This plate carries a mower's engine, generator and cutter housing, and hangs from four hangers.

Datum: cutter axis; x rearward, y right.
- Engine: 60 mm pilot, three M8 on a 203 mm circle at 60, 180 and 300 degrees.
- Generator: M8 pivot at (228, −90), M8 strap bolt at (296, 90). Its 20 mm shaft passes through at x = 228 ± 11.
- Hangers, 6 mm thick and 62 mm long: x = −179 and 106, y = ±255.5.
- Housing ring below: 562 mm outside diameter.
- Ribs on top: along y = ±112, and across at the hangers.
- M6 fixings: generator cover at x = 173 and 290, y = ±165, its feet reaching y = ±176 and x = 312; belt guard at x = −62 and 160, y = ±70.
- Room: x −310 to 340, y ±286.
- 38 kg in all, shaken at 50 Hz, wet. 500 a year.

Everything on the deck is located from this one plate, so I cut outline and holes in a single laser program from 4 mm S235. The welded ribs give the stiffness, and the plate stays flat.

The outline starts as a 562 mm disc that covers the housing ring. Straight-sided wings reach y = ±268, which leaves 9.5 mm outside the hangers for their welds. A narrower tail runs back to x = 312, level with the cover's feet, and at y = ±178 it is 2 mm wider than them on each side. The disc's widest point keeps 5 mm from the room limit on each side.

The engine's pilot hole is 60.5 mm and locates it; the 9 mm bolt holes only clamp. The generator's shaft has a slot 30 mm wide and 52 mm long, so it can move 11 mm each way to tension the belt. Eight 8.7 mm holes take pressed-in M6 nuts, because the cover and the guard are fixed from one side only.

The part in build123d (millimetres):

```python
"""Deck plate."""

from math import cos, radians, sin
from build123d import *

SIDES = (-1, 1)  # left, right
CLEAR = {3: 3.2, 5: 5.5, 6: 6.6, 8: 9, 10: 11}  # clearance holes
CLINCH_HOLE = 8.7
PLATE_T = 4
SKIRT_R = 278
SKIRT_T = 3
ENGINE_PCD = 203
ENGINE_PILOT = 60
ENGINE_BOLTS = [(ENGINE_PCD / 2 * cos(radians(a)), ENGINE_PCD / 2 * sin(radians(a))) for a in (60, 180, 300)]
GUARD_W = 116
GUARD_BOLTS = [(x, s * (GUARD_W / 2 + 12)) for s in SIDES for x in (-62, 160)]
GENERATOR_X = 228
GENERATOR_EAR = 90
STRAP_REACH = 68
BELT_TAKE_UP = 11
COVER_FRONT = 151
COVER_REAR = 312
COVER_W = 300
COVER_FOOT = 26
COVER_BOLTS = [(x, s * (COVER_W / 2 + 15)) for s in SIDES for x in (COVER_FRONT + 22, COVER_REAR - 22)]
PIVOT_XS = (-305, -20)
PIVOT_Z = 245
LEVER = 130
LIFT_POSE = 15
CRANK_Y = 263
HANGER_PINS = [(x + LEVER * cos(radians(LIFT_POSE)), PIVOT_Z + LEVER * sin(radians(LIFT_POSE))) for x in PIVOT_XS]


def rounded(points, r):
    """A polygon with all corners rounded."""
    area = sum(a[0] * b[1] - a[1] * b[0] for a, b in zip(points, [*points[1:], points[0]]))
    with BuildSketch() as outline:
        Polygon(*(points if area > 0 else points[::-1]), align=None)
        fillet(outline.vertices(), r)
    return outline.sketch


front, rear, wing, tail = HANGER_PINS[0][0] - 45, HANGER_PINS[1][0] + 39, CRANK_Y + 5, COVER_W / 2 + COVER_FOOT + 2
half = [(front, wing), (rear, wing), (rear + 70, tail), (COVER_REAR, tail)]
with BuildPart() as plate:
    with BuildSketch():
        add(rounded([*half, *[(x, -y) for x, y in half[::-1]]], 10))
        Circle(SKIRT_R + SKIRT_T)
        Circle((ENGINE_PILOT + 0.5) / 2, mode=Mode.SUBTRACT)
        with Locations(*ENGINE_BOLTS, (GENERATOR_X, -GENERATOR_EAR), (GENERATOR_X + STRAP_REACH, GENERATOR_EAR)):
            Circle(CLEAR[8] / 2, mode=Mode.SUBTRACT)
        with Locations((GENERATOR_X, 0)):
            SlotCenterToCenter(2 * BELT_TAKE_UP, 30, mode=Mode.SUBTRACT)
        with Locations(*COVER_BOLTS, *GUARD_BOLTS):
            Circle(CLINCH_HOLE / 2, mode=Mode.SUBTRACT)
    extrude(amount=-PLATE_T)

result = plate.part
```
